Design the scrubbing brush for the left end of a pool robot's front roller, 20,000 a year. Along the axle, measured from the roller's middle, it has the room from 81 mm, where a foam ring ends, to 154 mm, where a 62 mm flange closes the roller. It must turn with an eight-sided tube, 50 mm across flats. The floor passes 42 mm below the axle and a housing arches over it at 51 mm. At 55 rpm in either direction it should scrub smoothly, without the beat of whole rows striking at once, and it must bend under a few newtons. It lives in chlorinated water.

Smooth running decides the fins here: each should meet the floor gradually. They slant by 20°, so over its 35 mm of width a fin sweeps 35 × tan 20° = 13 mm round the roller. At the tips the fins are 16 mm apart.

Two columns of 18 fins sit side by side, shifted by half a pitch. While one column is between fins, the other is in contact.

The fins reach a radius of 47 mm, 5 mm beyond the floor and 4 mm inside the arch. They are about 1.4 mm thick and thinner at the tip, and moulded in soft TPE so that a light robot can bend them.

The sleeve under them is 73 mm long and 59 mm across, so the flange retains it. Its eight-sided bore takes the torque. Fins and sleeve are one moulding.

The model, in build123d:

```python
"""Left brush. z runs along the axle from the brush's own middle, which lies 117.5 mm from the roller's middle."""

from math import cos, hypot, pi, radians, sin, tan
from build123d import *

TUBE_AF = 50
TUBE_END = 154
BRUSH_R, SLEEVE_R, FIN_T, FIN_ROWS, FIN_SLANT = 47, 29.5, 1.4, 18, 20  # 55 Shore A: about 1 N bends this brush's fins back to the floor, 42 from the axle
MID_BRUSH_L = 124
RING_W = 19
OUTER_BRUSH_L = TUBE_END - MID_BRUSH_L / 2 - RING_W


def slope(angle):
    return tan(radians(angle))


def outline(points, radii=0):
    """A face in the XY plane through the points, with its corners rounded."""
    face = Face(Wire.make_polygon([(*p, 0) for p in points]))
    for point, r in zip(points, radii if isinstance(radii, (list, tuple)) else [radii] * len(points)):
        if r:
            face = face.fillet_2d(r, [min(face.vertices(), key=lambda v: hypot(v.X - point[0], v.Y - point[1]))])
    return face if face.normal_at().Z > 0 else -face


def disc(r, x=0, y=0):
    return Face(Wire.make_circle(r)).moved(Pos(x, y))


def corners_of(af, sides):
    r = af / 2 / cos(pi / sides)
    return [(r * cos((2 * k + 1) * pi / sides), r * sin((2 * k + 1) * pi / sides)) for k in range(sides)]


def regular(af, sides):
    return outline(corners_of(af, sides))


def grown(face, by):
    result = Face(face.outer_wire().offset_2d(by, kind=Kind.INTERSECTION))
    return result if result.normal_at().Z > 0 else -result


def drawn(face, z0, z1, draft=0):
    """The face at z0, drawn to z1; a positive draft narrows it on the way, a negative one widens it."""
    length = abs(z1 - z0)
    if draft < 0:
        return drawn(grown(face, length * slope(-draft)), z1, z0, -draft)
    solid = Solid.extrude_taper(face, (0, 0, length), draft) if draft else Solid.extrude(face, (0, 0, length))
    return (solid if z1 > z0 else solid.mirror(Plane.XY)).moved(Pos(Z=z0))


def ring_of(solid, count, start=0):
    return [solid.rotate(Axis.Z, start + 360 * k / count) for k in range(count)]


def common(first, *others):
    for other in others:
        first = Compound(first.intersect(other).solids())
    return first


def less(first, *others):
    result = first.cut(*others)
    return Compound(result.solids())


def sleeve(length):
    return less(drawn(disc(SLEEVE_R), -length / 2, length / 2), drawn(regular(TUBE_AF, 8), -length, length))


def fin(z0, z1):
    """A blade that thins toward its tip."""
    return drawn(outline([(SLEEVE_R - 2, -FIN_T / 2 - 0.15), (BRUSH_R, -FIN_T / 2 + 0.15), (BRUSH_R, FIN_T / 2 - 0.15), (SLEEVE_R - 2, FIN_T / 2 + 0.15)]), z0, z1)


hand = 1

length = OUTER_BRUSH_L / 2 - 1.4
span = length / cos(radians(FIN_SLANT))
blade = common(fin(-span / 2, span / 2).rotate(Axis.X, hand * FIN_SLANT), drawn(disc(BRUSH_R), -span, span))
with BuildPart() as brush:
    add(sleeve(OUTER_BRUSH_L))
    for column in (-1, 1):
        add(ring_of(blade.moved(Pos(Z=column * OUTER_BRUSH_L / 4)), FIN_ROWS, column * 90 / FIN_ROWS))

result = brush.part
```
